- Rear cover of a humanoid's trunk, 30 a year. It meets the front covers in the plane y = 0, where the trunk is up to 196 mm wide.
- Datum: x from the centre, y back from the shoulder axis, z up from the base plate.
- Flanks: outer faces at x ±74, M3 threads at y 30, z 16 and 126.
- Shoulder necks of 38 mm turn on the axis y 0, z 169. Between x ±93 and ±98 their brackets sweep a radius of 31 mm.
- A battery, x ±69 over its runners, z 0 to 136, comes out backward past a separate door.
- Two 40 mm fans blow out at x ±45, z 170; hole pitch 32.
- Stop button at x 0, z 166: 16 mm thread, 30 mm head whose underside is 13 mm over its panel, 4 mm travel. A palm must strike it, latched or not.
- Main switch at x 0, z 201, 16 mm thread.
- A 10 mm leg cable slides through at each lower corner, x ±72, y 60.
- Two rack frames stand up through the top, x ±57 to ±71, back to y 28. Between them lies a separate collar, x ±54, back to y 42.
- The rack's cables leave on one side at x -89, y 26, z 212, through a grommet for a 14 mm hole in a 1.5 mm panel.
- Nothing limits it behind.

One cover has to hold fans, two buttons and moving cables on a curved back. Laser-sintered PA12 makes all these seats in one piece without a mould, in a shell of 2.5 mm.

The stop button stands on a 2 mm panel in a dish 44 mm wide and about 6 mm deep. Latched, the head's underside is 13 - 4 = 9 mm over the panel, so the whole head is still outside the back.

Each fan sits on bosses behind five slots, 5.4 mm wide, too narrow for a finger. Thread-forming screws go into 2.3 mm pilots. A ring on the wall, 38 mm inside and 43 mm outside, reaches in to each fan's face. Without it the gap of about 11 mm between fan and wall would be open all round: 3.14 x 37.4 x 11 = about 1300 mm2, against 760 mm2 of slots, so much of the air would run back into the trunk. A ring of 41 mm outside would leave a slit of 0.5 mm beside the stop button's dish, which holds powder; at 43 mm the two walls join.

The door's opening is 156 x 143 mm, so the battery passes with 9 mm to spare on each side. The leg cables leave through outlets about 12 mm across at their narrowest, which flare downward. They have no upper flare: the door's opening starts 3 mm over the narrowest place and cuts it away, and a moving cable would chafe on the plain edge that this leaves. So the outlets' upper rims are rounded by hand to a radius of 1 mm after sintering, along their whole length, and rubbed smooth. For 30 covers a year that is little work. The shoulder openings are 40 mm, 1 mm clear of the necks all round. Four M3 screws with sunk heads hold the cover to the flanks.

The model, in FreeCAD:

```python
"""Back housing, cut from the trunk's shell. x and y are the brief's; z is 174 more than in the brief, whose z = 0 is the top of the base plate."""

import math

import FreeCAD as App
import Part
from FreeCAD import Vector

SHOULDER_SEAT = 66
SHOULDER_Z = 343
CLEARANCE = {2: 2.2, 2.5: 2.9, 3: 3.4, 4: 4.5, 5: 5.5, 6: 6.6}
HEAD = {2: 3.8, 2.5: 4.5, 3: 5.5, 4: 7, 5: 8.5}  # ISO 4762
PILOT = 2.3  # for thread-forming screws of 2.9 in nylon
TRUNK_ROWS = [(149, -56, 56, -40, 44, 3.5), (153, -71, 71, -54, 58, 4), (164, -83, 83, -66, 71, 4.5), (186, -88, 88, -76, 77, 4.6), (250, -95, 95, -82, 84, 4.6), (320, -98, 98, -83, 85, 4.6),
              (358, -98, 98, -79, 82, 4.4), (384, -93, 93, -68, 73, 4.2), (400, -83, 83, -50, 57, 4), (407, -70, 70, -33, 42, 3.8), (409, -56, 56, -20, 28, 3.5)]
SEAM = 0.15  # half the gap between two covers
COLLAR_PLAN = (-54, 54, -61, 42, 32)
NAPE_Y = 23
NECK_D = 58
FRAME_X = (SHOULDER_SEAT, 74)
BACK_SCREWS = ((30, 190), (30, 300))
DOOR = (-78, 78, 171, 314, 8)
FAN_X = 45
FAN_Y = 68
FAN_Z = 344
FAN_PITCH = 32
FAN_RING = (43, 38)  # outside and inside; it joins the wall of the stop button's dish
STOP_AT, STOP_WELL, SWITCH_AT = Vector(0, 78, 340), 44, Vector(0, 70, 375)  # the stop button stands in a shallow dish: even latched, its whole head is outside the back, for palm and fingers
PANEL, PANEL_HOLE = 2, 16.2  # for the two 16 mm buttons
RACK_GROMMET = (14, 1.5, 10, 18, 2)  # hole, panel, bore, the flanges' diameter and thickness
POST_X, POST_Y, POST = (57, 71), (-20, 21), 14
BACK = Vector(0, 1, 0)
UP = Vector(0, 0, 1)


def disc(d, z0, z1, at, way):
    """A cylinder that runs from z0 to z1 along a way from a point."""
    way = Vector(way).normalize()
    return Part.makeCylinder(d / 2, z1 - z0, at + way * z0, way)


def rounded_block(xs, ys, zs, radius, depth):
    """A block whose four edges of length depth are rounded."""
    box = Part.makeBox(xs[1] - xs[0], ys[1] - ys[0], zs[1] - zs[0], Vector(xs[0], ys[0], zs[0]))
    return box.makeFillet(radius, [e for e in box.Edges if abs(e.Length - depth) < 1e-6])


def slot(x, z, reach, radius):
    """A level slot through the back, in front of a fan."""
    p = lambda u, v: Vector(x + u, FAN_Y, z + v)
    edges = [
        Part.LineSegment(p(-reach, -radius), p(reach, -radius)),
        Part.Arc(p(reach, -radius), p(reach + radius, 0), p(reach, radius)),
        Part.LineSegment(p(reach, radius), p(-reach, radius)),
        Part.Arc(p(-reach, radius), p(-reach - radius, 0), p(-reach, -radius)),
    ]
    # A slot of no length has only its two arcs.
    return Part.Face(Part.Wire([e.toShape() for e in edges])).extrude(Vector(0, 30, 0))


def even(rows, count):
    """Rows at even steps, on curves that pass through the given ones and never overshoot them."""
    steps = [math.hypot(b[0] - a[0], math.dist(a[1:5], b[1:5]) / 2) for a, b in zip(rows, rows[1:])]
    rates = [[(v - u) / h for u, v in zip(a, b)] for a, b, h in zip(rows, rows[1:], steps)]
    slopes = [rates[0], *([2 * p * q / (p + q) if p * q > 0 else 0 for p, q in zip(a, b)] for a, b in zip(rates, rates[1:])), rates[-1]]
    out = []
    for i in range(count):
        s, k = i * sum(steps) / (count - 1), 0
        while k < len(steps) - 1 and s > steps[k]:
            s, k = s - steps[k], k + 1
        t, h = s / steps[k], steps[k]
        out.append([(1 + 2 * t) * (1 - t) ** 2 * a + t * (1 - t) ** 2 * h * p + t * t * (3 - 2 * t) * b + t * t * (t - 1) * h * q for a, b, p, q in zip(rows[k], rows[k + 1], slopes[k], slopes[k + 1])])
    return out


def cross_section(z, x0, x1, y0, y1, fullness):
    """A closed curve between an ellipse (fullness 2) and an oblong."""
    points = []
    for k in range(32):
        c, s = math.cos((k + 5) * math.tau / 32), math.sin((k + 5) * math.tau / 32)
        r = (abs(c) ** fullness + abs(s) ** fullness) ** (-1 / fullness)
        points.append(Vector((x0 + x1 + (x1 - x0) * r * c) / 2, (y0 + y1 + (y1 - y0) * r * s) / 2, z))
    curve = Part.BSplineCurve()
    curve.interpolate(Points=points, PeriodicFlag=True, Parameters=[float(k) for k in range(33)])
    return Part.Wire([curve.toShape()])


def skin(rows, wall=0, count=32):
    """A smooth solid through rows. With a wall it is the room inside."""
    z0, z1 = rows[0][0], rows[-1][0]
    height = lambda z: z0 + wall + (z - z0) * (z1 - z0 - 2 * wall) / (z1 - z0)
    sections = [cross_section(height(z), x0 + wall, x1 - wall, y0 + wall, y1 - wall, n) for z, x0, x1, y0, y1, n in even(rows, count)]
    return Part.makeLoft(sections, True, False, False, 8)


def leg_outlet(s):
    """The flared hole for a leg cable on the side s."""
    p = lambda r, z: Vector(s * 72, 60 + r, 168 + z)
    waist, rim, half_length, radius = 5.5, 8, 14, 40
    half = math.atan2(half_length, rim - waist)
    run = radius / math.tan(half)
    r, z = waist + run * math.cos(half), run * math.sin(half)
    middle = waist + radius / math.sin(half) - radius
    edges = [
        Part.LineSegment(p(0, -half_length), p(rim, -half_length)),
        Part.LineSegment(p(rim, -half_length), p(r, -z)),
        Part.Arc(p(r, -z), p(middle, 0), p(r, z)),
        Part.LineSegment(p(r, z), p(rim, half_length)),
        Part.LineSegment(p(rim, half_length), p(0, half_length)),
        Part.LineSegment(p(0, half_length), p(0, -half_length)),
    ]
    return Part.Face(Part.Wire([e.toShape() for e in edges])).revolve(p(0, 0), UP, 360)


SIDE_PLACES = [(Vector(s * FRAME_X[1], y, z), Vector(s, 0, 0)) for s in (1, -1) for y, z in BACK_SCREWS]
FAN_SEATS = [Vector(s * FAN_X, FAN_Y, FAN_Z) for s in (1, -1)]  # they blow outward
FAN_PLACES = [seat + Vector(k * FAN_PITCH / 2, 0, k * FAN_PITCH / 2) for seat in FAN_SEATS for k in (1, -1)]
RACK_AT, RACK_WAY = Vector(-89, 26, 386), Vector(-15, 0, 8)


def trunk_shell():
    bosses = [disc(9, 0, 45, at, way) for at, way in SIDE_PLACES]
    bosses += [disc(7, 0, 30, at, BACK) for at in FAN_PLACES]
    bosses += [disc(FAN_RING[0], 0, 30, seat, BACK).cut(disc(FAN_RING[1], 0, 30, seat, BACK)) for seat in FAN_SEATS]  # they lead the fans' air to the slots
    bosses += [disc(STOP_WELL + 4.4, -PANEL, 35 - PANEL, STOP_AT, BACK), disc(26, -PANEL, 20 - PANEL, SWITCH_AT, BACK)]
    bosses.append(disc(RACK_GROMMET[3] + 6, -RACK_GROMMET[1], 20 - RACK_GROMMET[1], RACK_AT, RACK_WAY))
    bosses += [disc(73, 24, 44, Vector(s * SHOULDER_SEAT, 0, SHOULDER_Z), Vector(s, 0, 0)) for s in (1, -1)]  # the dishes round the shoulders
    room = skin(TRUNK_ROWS, 2.5).cut(bosses[0].multiFuse(bosses[1:]).removeSplitter())
    shell = skin(TRUNK_ROWS).cut(room)
    shell = shell.cut(disc(NECK_D + 1, 140, 160, Vector(0, 0, 0), UP))
    for s in (1, -1):
        seat, way = Vector(s * SHOULDER_SEAT, 0, SHOULDER_Z), Vector(s, 0, 0)
        shell = shell.cut(disc(40, 15, 26, seat, way))
        shell = shell.cut(Part.makeCone(33, 35, 8, seat + way * 26, way))
        x0, x1 = sorted((s * (POST_X[0] - 4), s * (POST_X[1] + 0.5)))
        y0, y1 = POST_Y[0] - POST / 2 - 0.5, POST_Y[1] + POST / 2 + 0.5
        shell = shell.cut(Part.makeBox(x1 - x0, y1 - y0, 30, Vector(x0, y0, 390)))
    for at, way in SIDE_PLACES:
        shell = shell.cut(disc(CLEARANCE[3], 0, 3, at, way))
        shell = shell.cut(disc(HEAD[3] + 0.5, 3, 33, at, way))
    return shell


part = trunk_shell().common(Part.makeBox(1200, 120 - SEAM, 350, Vector(-600, SEAM, 100)))

x0, x1, y0, y1, r = COLLAR_PLAN
part = part.cut(rounded_block((x0 - SEAM, x1 + SEAM), (y0 - SEAM, y1 + SEAM), (385, 450), r + SEAM, 65))
part = part.cut(Part.makeBox(2 * POST_X[0], NAPE_Y, 20, Vector(-POST_X[0], 0, 400)))
x0, x1, z0, z1, r = DOOR
part = part.cut(rounded_block((x0 - SEAM, x1 + SEAM), (40, 100), (z0 - SEAM, z1 + SEAM), r + SEAM, 60))

part = part.cut([slot(seat.x, seat.z + v, reach, 2.7) for seat in FAN_SEATS for v, reach in ((-14, 8), (-7, 14), (0, 16), (7, 14), (14, 8))])
part = part.cut([disc(PILOT, 0, 7, at, BACK) for at in FAN_PLACES])

part = part.cut([disc(PANEL_HOLE, -5, 0, at, BACK) for at in (STOP_AT, SWITCH_AT)])
part = part.cut(disc(22, 0, 16, SWITCH_AT, BACK))
part = part.cut(disc(STOP_WELL, 0, 40, STOP_AT, BACK))

# for a leg cable; the door's opening cuts the upper flare away, so the upper rims are rounded to 1 by hand
part = part.cut([leg_outlet(s) for s in (1, -1)])
part = part.cut(disc(RACK_GROMMET[0], -5, 0, RACK_AT, RACK_WAY))
part = part.cut(disc(RACK_GROMMET[3] + 2, 0, 10, RACK_AT, RACK_WAY))

result = part
Part.show(result)
```
